- This small connector joins a servo arm to a steel pushrod. It must swivel in the arm and let the rod's length be set at assembly.
- The arm is 2 mm thick with a 2.2 mm hole; its middle plane is z = 0.
- The rod is 1.8 mm thick, crosses the swivel axis, and runs with its centre at z = 4.
- An M3 x 4 set screw from above locks the rod.
- A standard retaining clip for a 1.5 mm groove, 0.4 mm thick, holds the connector under the arm.
- The servo can push or pull with 29 N.
- Play here shows up at the control surface, so keep it small.
- 1,200 a year.

Swivel pin, shoulder and clip groove share one axis, so the piece is turned from 6 mm brass bar and then cross-drilled. Brass machines cleanly and runs well in the arm.

The pin is 2.1 mm in the 2.2 mm hole, which keeps play to 0.1 mm. The shoulder is at z = 1.2 and the clip's upper face at z = -1.2, so the 2 mm arm has 0.4 mm of end play and swivels freely.

The rod's bore is 2 mm, centred at z = 4.1. When the screw presses the 1.8 mm rod to the bottom, its centre lies at z = 4.

The M3 thread runs 5.6 mm down from the top at z = 9.5, enough for the screw to reach the rod. With 29 N acting 3 mm above the arm, the pin sees 87 / 0.91 = 96 MPa in bending.

CAD program (CadQuery, mm):

```python
"""Rod stopper. Swivels in the servo arm; its set screw clamps the pushrod."""

import cadquery as cq

ROD_D = 1.8
ARM_HOLE = 2.2
STOPPER_D, STOPPER_FOOT, STOPPER_TOP, STOPPER_ROD_Z, STOPPER_BORE = 6, 1.2, 9.5, 4, 2
STOPPER_PIN_D, STOPPER_PIN_END, CLIP_GROOVE, CLIP_T, CLIP_Z = ARM_HOLE - 0.1, -2.6, 1.5, 0.4, -1.6
STOPPER_PROFILE = [(STOPPER_PIN_D / 2 - 0.2, STOPPER_PIN_END), (STOPPER_PIN_D / 2, STOPPER_PIN_END + 0.2), (STOPPER_PIN_D / 2, CLIP_Z - 0.05),
                   (CLIP_GROOVE / 2, CLIP_Z - 0.05), (CLIP_GROOVE / 2, CLIP_Z + CLIP_T), (STOPPER_PIN_D / 2, CLIP_Z + CLIP_T),
                   (STOPPER_PIN_D / 2, STOPPER_FOOT), (STOPPER_D / 2, STOPPER_FOOT), (STOPPER_D / 2, STOPPER_TOP - 0.3), (STOPPER_D / 2 - 0.3, STOPPER_TOP)]
STOPPER_TAP_L, STOPPER_DRILL, STOPPER_DRILL_L = 5.6, 2.5, 6.4
STOPPER_BORE_Z = STOPPER_ROD_Z + (STOPPER_BORE - ROD_D) / 2


def turned(profile):
    """A solid of revolution about Z, from (radius, z) corners that start and end at its two faces."""
    return (
        cq.Workplane("XZ")
        .polyline([(0, profile[0][1]), *profile, (0, profile[-1][1])])
        .close()
        .revolve(360, (0, 0, 0), (0, 1, 0))
    )


bore = (
    cq.Workplane("XY")
    .cylinder(2 * STOPPER_D, STOPPER_BORE / 2)
    .rotate((0, 0, 0), (0, 1, 0), 90)
    .translate((0, 0, STOPPER_BORE_Z))
)

stopper = (
    turned(STOPPER_PROFILE)
    .cut(cq.Workplane("XY", origin=(0, 0, STOPPER_TOP)).circle(1.5).extrude(-STOPPER_TAP_L))  # M3
    .cut(cq.Workplane("XY", origin=(0, 0, STOPPER_TOP)).circle(STOPPER_DRILL / 2).extrude(-STOPPER_DRILL_L))
    .cut(bore)
)

result = stopper
```
